Needed 3,000 times a year, this cover holds a downward-looking sensor module against the flat underside of a pipe-inspection drone and keeps dirt off it. From the middle of the mounting face, with x forward, the module measures 28.5 x 15 mm and 4.2 mm deep, and its four round eyes reach 5.5 mm down: two of 6 mm at x ±11, and two of 4.5 mm at y ±4. The hull has a 14 mm wire hole in the middle and pilot holes for 2 mm thread-forming screws at y ±11; in flight the cover meets only splashes and the rotors' wash, since a cage takes the landings.

The module needs no screws of its own if the cover traps it. The cover is a shallow PC-ABS tray, 34 x 32 mm and 5.8 mm deep, with 1.3 mm walls. Its floor lies 4.5 mm from the hull, 0.3 mm more than the module's depth, and the eyes end flush with the outside in holes 0.3 mm wider than they are. A floor at just the module's depth would leave neither play nor squeeze: a module 0.1 mm too shallow would rattle, and one 0.1 mm too deep would hold the rim off the hull. So a strip of 0.5 mm foam goes between module and hull at each end, where it is squeezed to 0.3 mm, or to 0.4 and 0.2 mm by those two modules.

The flanks lean 12 degrees, so the tray blends into the belly and leaves the mould easily. At the floor this still leaves about 0.5 mm at each end of the module.

Two posts at y ±11 take the screws. They are 6.2 mm wide at the hull and clear the module by about 0.3 mm. On the other side each stands only 0.6 mm from the flank at the hull and runs into it 2.6 mm down, which would leave a knife edge on the mould's core; a web 5 mm wide fills that gap. The heads sink into 4.2 mm wells, and a 6 mm screw reaches 4.7 mm past the mounting face. The corner between floor and flanks has a 0.65 mm cove, the posts' feet are sharp, and the outer rim is rounded by 1.5 mm.

The model, in CadQuery:

```python
"""Belly cover."""

import cadquery as cq

WALL = 1.3
DRAFT = 1
COVE = WALL / 2  # radius of the inside corners between walls
CLEAR_D = 2.2
WELL_D = 4.2
BELLY_L = 34
BELLY_W = 32
BELLY_H = 5.8  # the module's 4.2, 0.3 of squeezed foam and the floor
BELLY_SCREW = 11
BELLY_WEB = 5
DOWN_EYES = [(-11, 0, 6), (11, 0, 6), (0, 4, 4.5), (0, -4, 4.5)]  # two cameras, range sensor, lamp
SIDES = (1, -1)


def tub(length, width, corner, depth, edge):
    """A rounded block that hangs from z = 0, with tapered flanks and a filleted bottom edge."""
    outline = cq.Sketch().rect(length, width).vertices().fillet(corner)
    return (
        cq.Workplane("XY")
        .placeSketch(outline)
        .extrude(-depth, taper=12)
        .faces("<Z")
        .edges()
        .fillet(edge)
    )


part = tub(BELLY_L, BELLY_W, 7, BELLY_H, 1.5).cut(
    tub(BELLY_L - 2 * WALL, BELLY_W - 2 * WALL, 7 - WALL, BELLY_H - WALL, COVE)
)

for s in SIDES:
    screw = (0, s * BELLY_SCREW)
    post = cq.Workplane("XY").center(*screw).circle(WELL_D / 2 + 1).extrude(0.5 - BELLY_H, taper=-DRAFT)
    # a web fills the narrow gap between post and flank
    web_l = BELLY_W / 2 - WALL + 0.1 - BELLY_SCREW
    web = (
        cq.Workplane("XY")
        .center(0, s * (BELLY_SCREW + web_l / 2))
        .rect(BELLY_WEB, web_l)
        .extrude(WALL - BELLY_H - 0.1, taper=-DRAFT)
    )
    well = (
        cq.Workplane("XY", origin=(0, 0, -WALL))
        .center(*screw)
        .circle(WELL_D / 2)
        .extrude(WALL - BELLY_H, taper=-DRAFT)
    )
    clearance = cq.Workplane("XY").center(*screw).circle(CLEAR_D / 2).extrude(-BELLY_H)
    part = part.union(post).union(web).cut(well).cut(clearance)

for x, y, d in DOWN_EYES:
    part = part.cut(cq.Workplane("XY").center(x, y).circle((d + 0.3) / 2).extrude(-BELLY_H))

result = part
```
